Background: the joint between a vacuum cup and the spring-loaded rod that carries it. It also leads air from the cup to a hose fitting. z = 0 is its face on the cup's seal; z runs toward the rod.

- Cup plate: threaded M12 x 1.5 from z = -1.5 to -14, open to the vacuum at its far end; tightened to 12 N m.
- Seal: bonded washer, 18 mm outside, 1.5 mm thick.
- Hose fitting: radial, axis at z = 14.5; M6 x 1 stub 8.2 mm long, with a 1 mm O-ring on a 4.7 mm neck under an 8 mm hexagon. It stands 25 mm out and must end within 41 mm of the axis.
- Rod: 12 mm, with a 12 mm long M8 x 1 stub; shoulder at z = 41.5; 10 N m.
- Sleeve: 14 mm outside, stands on the same plane around the rod and is bonded.
- Spring: 17 mm outside, seated at z = 46.5.
- Pull 300 N; side knock 100 N at z = -31.5.
- 2,000 a year.

Hexagon bar, 21 mm across flats, gives three things without milling: a flat for the hose fitting, a grip for a spanner and a full face for the 18 mm seal. Aluminium keeps the moving mass down. The bar is turned from both ends, then cross-drilled in a jig and nickel-plated.

The front is a hollow M12 stud. Its relief of 9.8 mm around the 4 mm air bore leaves 63 mm²; 12 N m pulls about 5 kN, or 80 MPa.

The air bore is blind and meets the side port. Between its tip and the rod's socket 3.5 mm of metal remains, so the rod's thread needs no seal. The port's gland is 6.3 mm across, which leaves 0.8 mm for the 1 mm O-ring, a squeeze of 20%.

At the rear an 18 mm collar carries the spring. A pocket of 14.1 mm, 5 mm deep, centres the sleeve, and its floor seats both sleeve and rod.

CAD program (build123d, mm):

```python
"""Adapter."""

import math
from build123d import *

EDGE = 0.3  # broken edges and small lead-ins
HEX_CHAMFER = 30  # degrees, on the corners of every hexagon
HEX_AF, HEX_L = 21, 26.5
COLLAR_D, COLLAR_L, COLLAR_EDGE = 18, 20, 0.5
STUD_D, STUD_PITCH, STUD_L = 12, 1.5, 14  # M12 x 1.5, ISO 261
STUD_RELIEF_D, STUD_RELIEF_W, STUD_RELIEF_R = 9.8, 3, 0.75
AIR_D, AIR_DEEP = 4, 18
PORT_Z = 14.5
PORT_D, PORT_PITCH, PORT_TAP_DEEP, PORT_DEEP = 6, 1, 11.5, 13.5  # M6, ISO 261
GLAND_D, GLAND_DEEP, GLAND_MOUTH_D = 6.3, 1.5, 6.8  # squeezes the barb's O-ring 20%
POCKET_D, POCKET_DEEP = 14.1, 5  # the stop sleeve is bonded in it, and the rod's shoulder seats on its floor
SOCKET_TAP_DEEP, SOCKET_DEEP = 15, 18  # below that floor, for the rod's stub
ADAPTER_L = HEX_L + COLLAR_L
STUB_D = 8
STUB_PITCH = 1


def lead(pitch):
    """Chamfer at a thread's start, to just below its root."""
    return round(0.65 * pitch, 1)


def hexagon(across_flats, length, ends=(True, True), over_corners=None):
    """A length of hexagon bar on z = 0, flats toward y, its corners chamfered at the ends named."""
    flat, out = across_flats / 2 - 0.1, over_corners / 2 if over_corners else across_flats * 0.6
    drop = (out - flat) * math.tan(math.radians(HEX_CHAMFER))
    with BuildPart() as bar:
        with BuildSketch():
            RegularPolygon(across_flats / 2, 6, major_radius=False)
        extrude(amount=length)
        with BuildSketch(Plane.XZ):
            Polygon((0, 0), (flat, 0), (out, drop * ends[0]), (out, length - drop * ends[1]), (flat, length), (0, length), align=None)
        revolve(axis=Axis.Z, mode=Mode.INTERSECT)
    return bar.part


def drill_point(d, angle=140):
    return d / 2 / math.tan(math.radians(angle / 2))


def threaded_end(d, pitch, length, relief_d, relief_w, relief_r):
    """Corners (r, z, fillet) of a stud that hangs from z = 0, from its tip on the axis to the root of its relief."""
    start, flank = lead(pitch), (d - relief_d) / 2
    return [(0, -length, 0), (d / 2 - start, -length, 0), (d / 2, start - length, 0), (d / 2, -relief_w, 0),
            (relief_d / 2, flank - relief_w, relief_r), (relief_d / 2, 0, relief_r)]


def tapped_hole(d, pitch, mouth, tap_deep, drill_deep):
    """Corners (r, z) of a blind tapped hole that goes down the axis from z = mouth."""
    core = (d - pitch) / 2
    return [(0, mouth), (0, mouth - drill_deep - drill_point(2 * core)), (core, mouth - drill_deep), (core, mouth - tap_deep), (d / 2, mouth - tap_deep), (d / 2, mouth)]


def rounded_section(corners):
    """A half section in the XZ plane from corners (r, z) or (r, z, fillet)."""
    with BuildSketch(Plane.XZ) as section:
        Polygon(*[c[:2] for c in corners], align=None)
        for r, z, *radius in corners:
            if any(radius):
                fillet(section.vertices().sort_by_distance((r, z, 0))[0], *radius)
    return section.sketch


body = hexagon(HEX_AF, HEX_L)
collar, pocket, floor = COLLAR_D / 2, POCKET_D / 2, ADAPTER_L - POCKET_DEEP
turned = rounded_section([*threaded_end(STUD_D, STUD_PITCH, STUD_L, STUD_RELIEF_D, STUD_RELIEF_W, STUD_RELIEF_R),
                          (collar, 0), (collar, ADAPTER_L - COLLAR_EDGE), (collar - COLLAR_EDGE, ADAPTER_L), (0, ADAPTER_L)])
with BuildPart() as adapter:
    add(body)
    revolve(turned, axis=Axis.Z)  # stud and collar
    with BuildSketch(Plane.XZ):  # air bore, the sleeve's pocket, and the blind socket of the rod
        Polygon((0, -STUD_L), (AIR_D / 2, -STUD_L), (AIR_D / 2, AIR_DEEP), (0, AIR_DEEP + drill_point(AIR_D)), align=None)
        Polygon((0, ADAPTER_L), (0, floor), (pocket, floor), (pocket, ADAPTER_L - EDGE), (pocket + EDGE, ADAPTER_L), align=None)
        Polygon(*tapped_hole(STUB_D, STUB_PITCH, floor, SOCKET_TAP_DEEP, SOCKET_DEEP), align=None)
    revolve(axis=Axis.Z, mode=Mode.SUBTRACT)
    port = Plane(origin=(0, -HEX_AF / 2, PORT_Z), z_dir=(0, 1, 0))
    for diameter, depth in ((GLAND_D, GLAND_DEEP), (PORT_D, PORT_TAP_DEEP), (PORT_D - PORT_PITCH, PORT_DEEP)):
        with BuildSketch(port):
            Circle(diameter / 2)
        extrude(amount=depth, mode=Mode.SUBTRACT)
    with Locations(port):  # lead-in for the O-ring
        Cone(GLAND_MOUTH_D / 2, GLAND_MOUTH_D / 2 - 1, 1, align=(Align.CENTER, Align.CENTER, Align.MIN), mode=Mode.SUBTRACT)

result = adapter.part
```
